In each of an underwater vehicle's two lamps, light that leaves the LED more than about 60° off the axis must be turned forward. The lamp has a round pocket 26 mm wide and 10 mm deep, with a 1.6 mm LED board on its floor and a clear cover across its mouth, which has to seat on the lamp's body and nothing else. The LED is 9 mm across and stands 1 mm above the board. Its leads are soldered near the board's rim and need 2.5 mm of height there. It is dry inside, and 60 parts a year are wanted.

Light from an LED spreads to the side, so I put a cone round it. The cone opens from 11 mm to 23.6 mm over 7.6 mm, which leans its wall 39.7° from the axis. A ray that leaves at 80° comes off at 2 × 39.7 − 80, within 1° of straight ahead. Rays from the LED's middle pass the rim untouched inside about 59°. From its edge, 4.5 mm out, that limit is 45° toward the near wall and 66° toward the far one, so a little light between 60° and 66° still leaves unturned, and there the part misses the need. To catch it, the lamp's pocket and the cone must both become 2.3 mm deeper. The rim then stands 9.5 mm above the LED instead of 7.2 mm, and the far limit is atan(16.3 / 9.5), just under 60°. The wall would lean 32.5°, and the ray at 80° would come off 15° from straight ahead, which is still forward.

The part is 8.2 mm high. With the 1.6 mm board this leaves 0.2 mm under the cover, so the cover seats on the body and its seal is squeezed as intended.

Outside it is 25.8 mm, which centres it in the 26 mm pocket. The lowest 3 mm step in to 18 mm and leave a 4 mm ring free for the soldered leads.

It is turned from aluminium bar, because a lathe makes every face of it and the same metal polishes to a mirror without plating.

The part in CadQuery (millimetres):

```python
"""Reflector."""

import cadquery as cq

LAMP_POCKET = (26, 10)
LED_T = 1.6
REFLECTOR_H = LAMP_POCKET[1] - LED_T - 0.2  # clear of the cover, which seats on the body
CHAMFER = 0.2

# Outside and inside as (radius, z), with the chamfer drawn
outside = [
    (25.8 / 2 - CHAMFER, REFLECTOR_H),
    (25.8 / 2, REFLECTOR_H - CHAMFER),
    (25.8 / 2, 3),
    (18 / 2, 3),
    (18 / 2, 0),
]
inside = [(23.6 / 2, REFLECTOR_H), (11 / 2, 0.6), (11 / 2, 0)]

reflector = (
    cq.Workplane("XZ")
    .polyline(outside + inside[::-1])
    .close()
    .revolve(360, (0, 0, 0), (0, 1, 0))
)

result = reflector
```
